Four air lines cross the joint of a robot tool changer, and each needs a face seal: 4,000 a year. Heights count from the floor of the seal's seat. The seat is 7.3 mm wide and 2.35 mm deep, with a rib that narrows it to 6.6 mm between 0.7 and 1.25 mm. A 5 mm passage opens in its floor. When the tool is coupled, a flat metal face comes down to the seat's rim at 2.35 mm; it has a 5.2 mm hole in line. The seal must hold 6.9 bar of dry air, stay in when the tool leaves, and be changed from the front by hand. Everything it pushes back is lost to the lock, so each may press with 7.5 N at most. It works from 5 to 60 °C.

Low push-back asks for soft rubber and little squeeze. The seal is NBR of 40 Shore A, 2.7 mm high, so the closing face squeezes it by 0.35 mm, or 13%. It can bulge inward into the passage. I expect about 6 N from each, to be tested.

The foot holds it. A bead 7.2 mm across and 0.6 mm high snaps under the rib, and a 6.6 mm neck fills the rib's bore. No glue is needed, so it can be pulled out from the front.

Above the neck the outside widens to 7.6 mm, wider than the 7.3 mm seat, and so seals round its edge as well. The lip's bore is 5.5 mm, clear of the 5.2 mm hole opposite, and its top edges are rounded by 0.45 mm.

It is compression moulded and parted at the flat foot, which keeps flash off the lip.

The model, in CadQuery:

```python
"""Port seal."""

import cadquery as cq

EDGE = 0.2
LEAD_IN = 0.3
SEAL_D, SEAL_BORE, SEAL_R, SEAL_FOOT_BORE, SEAL_FOOT_H = 7.6, 5.5, 0.45, 5.2, 1.3
SEAL_H = 2.7
SEAL_BAND = 0.8
BEAD_D = 7.2
BEAD_H = 0.6
RIB_D = 6.6


seal = (
    cq.Workplane("XZ")
    .polyline([
        (SEAL_FOOT_BORE / 2, 0), (BEAD_D / 2 - LEAD_IN, 0), (BEAD_D / 2, LEAD_IN), (BEAD_D / 2, BEAD_H), (RIB_D / 2, BEAD_H),
        (RIB_D / 2, SEAL_FOOT_H), (SEAL_D / 2, SEAL_H - SEAL_BAND), (SEAL_D / 2, SEAL_H), (SEAL_BORE / 2, SEAL_H),
        (SEAL_BORE / 2, SEAL_FOOT_H + EDGE), (SEAL_FOOT_BORE / 2, SEAL_FOOT_H)])
    .close()
    .revolve(360, (0, 0, 0), (0, 1, 0))
    .faces(">Z").edges().fillet(SEAL_R)
)

result = seal
```
